An inductive switch must detect where a gripper jaw is, and this is its target. It rides in a channel in the jaw's back, and the fitter slides it to the right place from the channel's open outer end, then clamps it there.

Heights in millimetres from the channel's floor. The channel is 9 wide and 5.4 deep, with 1.6 radii at its closed end. Above it the housing has a groove, 7 wide on the same centreline, with its roof at 6.8. The switch's face is at 7.3 and wants a gap of under 1.

Clamping is by a separate nut, 4.8 high, against one wall. An M2 cap screw draws it from the outer end, 1.7 off the centreline towards that wall and 2.8 high. Nut and target meet on a slope 35° off square, 4 behind the outer end on the screw's axis.

Length at most 8. The part is greased and jolted at every stroke end. 2,400 a year.

An inductive switch sees steel best, and the part is small with several holes. Free-cutting 11SMnPb30, milled and zinc plated, suits both.

The body is 8.9 mm wide, 4.8 mm high and 7 mm long, and slides freely in the channel. A rib 6 mm wide rises from it to 6.5 into the housing's groove. That leaves 0.8 mm to the switch and 0.3 mm to the groove's roof.

The inner end is cut off along the 35° slope, so tightening the screw pushes nut and cam apart against the channel's walls. They grip anywhere along it, with no row of holes in the jaw. The cut stops at 5.3 mm, so the rib carries on over the nut and the target keeps its full length.

The screw's head sinks 2 mm into the outer end. Beside it is a blind M2 thread for a rod that pulls or pushes the cam while it is set. The inner corner that the slope leaves is chamfered 1 mm, so the channel's radius stops the cam only about half a millimetre short of the end.

The model, in FreeCAD:

```python
"""Switch cam."""

from math import radians, tan
import FreeCAD as App
import Part
from FreeCAD import Vector

TAP_DRILL = {2: 1.6, 2.5: 2.05, 3: 2.5, 4: 3.3, 5: 4.2, 6: 5, 8: 6.8}
CLEAR = {2: 2.4, 2.5: 2.7, 3: 3.3, 4: 4.5, 6: 6.6, 8: 8.5}
CHANNEL_W = 9
CAM_W, CAM_H, RIB_W, RIB_H, RIB_ROOT = 8.9, 4.8, 6, 6.5, 0.5
CAM_M, CAM_SCREW_Y, CAM_SCREW_H, CAM_HEAD_D, CAM_HEAD_DEPTH = 2, -1.7, 2.8, 4.1, 2
CAM_ROD_Y = 2.1  # an M2 thread for the rod that slides the cam when it is set
CAM_L, CAM_CORNER, CAM_ROD_THREAD, CAM_ROD_HOLE = 7, 1, 3, 4
CAM_SLOPE = 35
CAM_SLOPE_AT = 4
CAM_Y = (CHANNEL_W - CAM_W) / 2
FAR = 60  # cuts run out this far


def prism(points, height):
    wire = Part.makePolygon([Vector(x, y, 0) for x, y in points + points[:1]])
    return Part.Face(wire).extrude(Vector(0, 0, height))


def hole(d, depth, y):
    """A hole into the cam's outer end, at y and the height of the screw."""
    return Part.makeCylinder(d / 2, depth, Vector(0, y, CAM_SCREW_H), Vector(-1, 0, 0))


def tapped(m, thread, depth, y):
    return [hole(m, thread, y), hole(TAP_DRILL[m], depth, y)]


def cam_slope(y):
    """The point of the slope at y; x counts from the cam's outer end, y from the middle of the channel."""
    return -CAM_SLOPE_AT - (y - CAM_SCREW_Y) * tan(radians(CAM_SLOPE)), y


def cam_outline():
    low, high = CAM_Y - CAM_W / 2, CAM_Y + CAM_W / 2
    return [
        (0, low),
        (0, high),
        (-CAM_L + CAM_CORNER, high),
        (-CAM_L, high - CAM_CORNER),
        (-CAM_L, low + CAM_CORNER),
        (-CAM_L + CAM_CORNER, low),
    ]


cam = prism(cam_outline(), RIB_H)

# The rib is the switch's target
for side in (-1, 1):
    y = CAM_Y + side * (RIB_W + CAM_W) / 2
    beside = Part.makeBox(CAM_L, CAM_W, RIB_H, Vector(-CAM_L, y - CAM_W / 2, CAM_H))
    along = [e for e in beside.Edges if e.BoundBox.XLength > CAM_L / 2]
    cam = cam.cut(beside.makeFillet(RIB_ROOT, along))

# Room for the nut under the rib
cam = cam.cut(prism([cam_slope(-CAM_W), cam_slope(CAM_W), (-FAR, -CAM_W)], CAM_H + RIB_ROOT))

holes = [
    hole(CAM_HEAD_D, CAM_HEAD_DEPTH, CAM_SCREW_Y),
    hole(CLEAR[CAM_M], CAM_L, CAM_SCREW_Y),
]
holes += tapped(CAM_M, CAM_ROD_THREAD, CAM_ROD_HOLE, CAM_ROD_Y)
for tool in holes:
    cam = cam.cut(tool)

result = cam.removeSplitter()
Part.show(result)
```
